This is the hooked cover of a draw latch: it reaches from the lever to the door and pulls the door shut. Origin at the hood's pivot, with the latch shut; z toward the door's front, x out from the box wall, which lies at x = -6.

- Pivot: a 3 mm countersunk rivet, 32 mm long, through the lever's neck. The neck is up to 27.6 mm wide.
- Door hook: a finger 8 mm wide with a round nose of 1.5 mm radius, centred at x = 2, z = 38. Behind it 6.5 mm is free.
- Pull: up to 150 N.
- Leaning on the door sinks the hook by 0.7 mm; the hood must stay on.
- With the lever open, a pull of 25 N at most must free it.
- Front of the door at z = 43.5: stay behind it.
- Visible, outdoors, handled daily.
- 3,000 a year.

A thin curved shell with a hook inside it calls for die casting, here in zinc with 2 mm walls and black paint. The die opens along the hood's length, so the core forms the lip and no slide is needed.

The flanks stand 28 mm apart inside, over the 27.6 mm neck, and are 32 mm wide outside to suit the rivet. Each carries 75 N, which is 75 / (3 × 1.4) = 18 MPa on the straight part of its hole, below the countersink.

The lip drops 2.3 mm behind the nose. When the door sinks by 0.7 mm, about 1.5 mm still holds. A deeper square lip would hold too, but it would have to be lifted clear by hand. This one has a 30 degree ramp that rides off the round nose once the lever is open. The pull this takes is to be tested.

The end stops at z = 41.5, 2 mm behind the door's front. The face is domed and its side and end edges are rounded for the hand. Its lower edge, at z = 13.5, is drawn sharp, as the die parts there; it must be tumbled smooth before painting.

The model, in CadQuery:

```python
"""Latch hood. Here x = 0 is the box wall, so the pivot lies at x = 6."""

from math import radians, tan
import cadquery as cq

H = 126
LATCH_W = 32
LATCH_FACE = 19.5
CROWN_R = 120
CAST_WALL = 2
CAST_R = 0.7
PIN_HOLE = 3.1
PIN_HEAD = 4.2
HOOD_PIN = (6, 0)
HOOK, HOOK_R = (8, 38), 1.5
HOOD_TOP, HOOD_EDGE, HOOD_R, HOOD_LIP, LIP_RAMP = 41.5, 13.5, 5.4, 2.3, 30
HOOD_SIDE = [(0.6, 0), (10.4, -3.1), (22, 13.5), (22, 43), (7.8, 43), (3, 39), (2, 26)]


def riveted_pin(d, length, head=PIN_HEAD):
    """A pin along y whose ends are spread into countersinks."""
    end, neck = length / 2, length / 2 - (head - d) / 2
    return (
        cq.Workplane("XY")
        .polyline([(0, -end), (head / 2, -end), (d / 2, -neck), (d / 2, neck), (head / 2, end), (0, end)])
        .close()
        .revolve(360, (0, 0, 0), (0, 1, 0))
    )


def pin_hole(at, sunk_for):
    """A hole through both cheeks; sunk_for: the length of the pin that is riveted into it."""
    return riveted_pin(PIN_HOLE, sunk_for + 1, PIN_HEAD + 1).translate((at[0], 0, at[1]))


def hood_form(inset, domed=True):
    """The hood's tapering plan under its domed face, so far inside the skin."""
    a = LATCH_W / 2 - inset
    shoulder = HOOD_TOP - 0.7
    # the bow runs on tangentially from the flank
    bow = cq.Edge.makeTangentArc(cq.Vector(a - 0.2, 10), cq.Vector(-0.3, 17), cq.Vector(a - 4, shoulder))
    mid = bow.positionAt(0.5)
    form = (
        cq.Workplane("YZ")
        .moveTo(-a - 0.1, -7)
        .lineTo(a + 0.1, -7)
        .lineTo(a - 0.2, 10)
        .threePointArc((mid.x, mid.y), (a - 4, shoulder))
        .threePointArc((0, HOOD_TOP), (4 - a, shoulder))
        .threePointArc((-mid.x, mid.y), (0.2 - a, 10))
        .close()
        .extrude(LATCH_FACE + 5)
    )
    if domed:
        crown = (
            cq.Workplane("XY")
            .sphere(CROWN_R - inset)
            .rotate((0, 0, 0), (0, 0, 1), 180)
            .translate((LATCH_FACE - CROWN_R, 0, 5))
        )
        form = form.intersect(crown)
    return form


def hood_ridges(hood):
    above_edge = cq.selectors.BoxSelector((-H, -H, HOOD_EDGE), (H, H, H))
    return hood.faces("%SPHERE").edges(above_edge)


def hood_side():
    return (
        cq.Workplane("XZ")
        .moveTo(*HOOD_SIDE[0])
        .threePointArc((HOOD_PIN[0], -HOOD_R), HOOD_SIDE[1])
        .polyline(HOOD_SIDE[2:], includeCurrent=True)
        .close()
    )


def hood_outside():
    hood = hood_side().extrude(LATCH_W, both=True).intersect(hood_form(0))
    return hood_ridges(hood).fillet(CAST_R)


drilled = True

root, roof = HOOK[0] - HOOK_R * tan(radians(LIP_RAMP / 2)), HOOK[1] + HOOK_R + 0.03
tip = root - HOOD_LIP / tan(radians(LIP_RAMP))
room = (
    cq.Workplane("XZ")  # with the lever open, the lip's ramp is to ride off the door's hook
    .polyline([(0, -7), (25, -7), (25, roof), (root, roof), (tip, roof - HOOD_LIP), (0, roof - HOOD_LIP)])
    .close()
    .extrude(LATCH_W, both=True)
    .intersect(hood_form(CAST_WALL))
)
room = hood_ridges(room).fillet(CAST_R)
above = cq.Workplane("XY").workplane(offset=HOOD_EDGE).rect(H, H).extrude(H)
room = room.union(hood_form(CAST_WALL, domed=False).cut(above))

hood = hood_outside().cut(room)
if drilled:
    hood = hood.cut(pin_hole(HOOD_PIN, LATCH_W))

result = hood
```
